Close the back, right end and top of a small electronics case that stands on a gas flow controller. Take the middle of the steel body's top face as datum, x along the gas line. The chassis inside it reaches from x = −11 to 35.7, y ±12.5 and z = 88.85, and has M3 threads in its right end at y −5.5, z 17.6 and 73.4. Two RJ45 jacks, 16.2 x 12.5 mm, look out of the top at x 7.6 and 25.3, y 3.25, up to z = 91.3. Their soldered tails end at y = 11.7 and must not touch metal. Three lights of 2.8 mm sit at (−5.3, −7.6), (−0.9, −7.6) and (−4.2, 6.5), and a 3.5 mm button at (−4.4, −1.5). A 1 mm wire must stay out. It comes off for service, and 4,000 are made a year.

Three faces that meet at one corner can be folded from a single blank: the top and the end wall both bend off the back wall. Stainless 304 of 0.8 mm needs no paint and no mould. Where top and end wall meet, their edges close to a 0.15 mm seam; a 2 mm relief at the rear corner lets the two bends pass.

The back wall's inner face lies at y = 12.5, which leaves 0.8 mm to the jack tails and room for a thin insulating foil.

The jack windows are 16.9 x 13.2 mm, 0.35 mm clear all round. That leaves a web of only 0.8 mm between them, so they are cut by laser rather than punched. The lights press into 2.8 mm holes, and the button moves in a 4.5 mm hole with 0.5 mm round it. Two 3.4 mm holes in the end wall take the M3 screws. The lower edge stays 0.15 mm above the body.

The part in build123d (millimetres):

```python
"""Cover, drawn in its place: z = 0 is the underside of the steel body, 25 below the brief's datum."""

from build123d import *

CLEAR = {2.5: 2.9, 3: 3.4}
BODY_W = 25
BODY_H = 25
SHEET, BEND_R, RELIEF, SEAM = 0.8, 0.8, 2, 0.15
LEFT, RIGHT, FRONT, BACK, TOP = -11, 36.5, -BODY_W / 2, BODY_W / 2 + SHEET, 114.8
WALL_FOOT = BODY_H + SEAM
WALL_TOP = TOP - SHEET - SEAM
CASE_M = 3
NOTCH_ZS, NOTCH_H, NOTCH_DEEP = (42.6, 98.4), 8, 2.5
CASE_SCREW_Y = -5.5
LIGHTS, LIGHT_HOLE = [(-5.3, -7.6), (-0.9, -7.6), (-4.2, 6.5)], 2.8
BUTTON_X = -4.4
BUTTON_HOLE = 4.5
BOARD_T = 1.2
BUSH_H = 5
STANDOFF_H = 14
MAIN_Y = FRONT + SHEET + BUSH_H + BOARD_T
BUS_Y = MAIN_Y + STANDOFF_H
BUTTON_Y = MAIN_Y + 4
JACK_XS = (7.6, 25.3)
JACK_W = 16.2
JACK_H = 11.5
JACK_PLAY = 0.35
JACK_Y, JACK_LIP = BUS_Y - JACK_H / 2, 1
CUT = Mode.SUBTRACT


def block(xs, ys, zs, mode=Mode.ADD):
    with Locations(tuple(sum(span) / 2 for span in (xs, ys, zs))):
        Box(*(abs(b - a) for a, b in (xs, ys, zs)), mode=mode)


def folded(plane, length, *middle_line):
    """A length of folded sheet, from the middle line of its section."""
    with BuildSketch(plane, mode=Mode.PRIVATE) as section:
        with BuildLine():
            FilletPolyline(*middle_line, radius=BEND_R + SHEET / 2)
        trace(line_width=SHEET)
    extrude(section.sketch, length, dir=plane.z_dir)


def top_holes():
    """In the cover's top, as (x, y)."""
    with BuildSketch(mode=Mode.PRIVATE) as holes:
        with Locations([(x, JACK_Y + JACK_LIP / 2) for x in JACK_XS]):
            RectangleRounded(JACK_W + 2 * JACK_PLAY, JACK_H + JACK_LIP + 2 * JACK_PLAY, 0.8)
        with Locations(LIGHTS):
            Circle(LIGHT_HOLE / 2)
        with Locations((BUTTON_X, BUTTON_Y)):
            Circle(BUTTON_HOLE / 2)
    return holes.sketch


mid = SHEET / 2
with BuildPart() as cover:
    folded(Plane.XY.offset(WALL_FOOT), TOP - RELIEF - WALL_FOOT, (LEFT, BACK - mid), (RIGHT - mid, BACK - mid), (RIGHT - mid, FRONT))
    folded(Plane.YZ.offset(LEFT), RIGHT - RELIEF - LEFT, (BACK - mid, TOP - RELIEF), (BACK - mid, TOP - mid), (FRONT, TOP - mid))
    block((RIGHT - SHEET, RIGHT), (FRONT, BACK - RELIEF), (TOP - RELIEF, WALL_TOP))  # wall and top close the corner
    block((RIGHT - RELIEF, RIGHT), (FRONT, BACK - RELIEF), (TOP - SHEET, TOP))
    extrude(Plane.XY.offset(TOP) * top_holes(), SHEET, dir=(0, 0, -1), mode=CUT)
    with BuildSketch(Plane.YZ.offset(RIGHT)):
        with Locations([(FRONT, z) for z in NOTCH_ZS]):
            RectangleRounded(2 * NOTCH_DEEP, NOTCH_H, 0.5)
        with Locations([(CASE_SCREW_Y, z) for z in NOTCH_ZS]):
            Circle(CLEAR[CASE_M] / 2)
    extrude(amount=-SHEET, mode=CUT)

result = cover.part
```
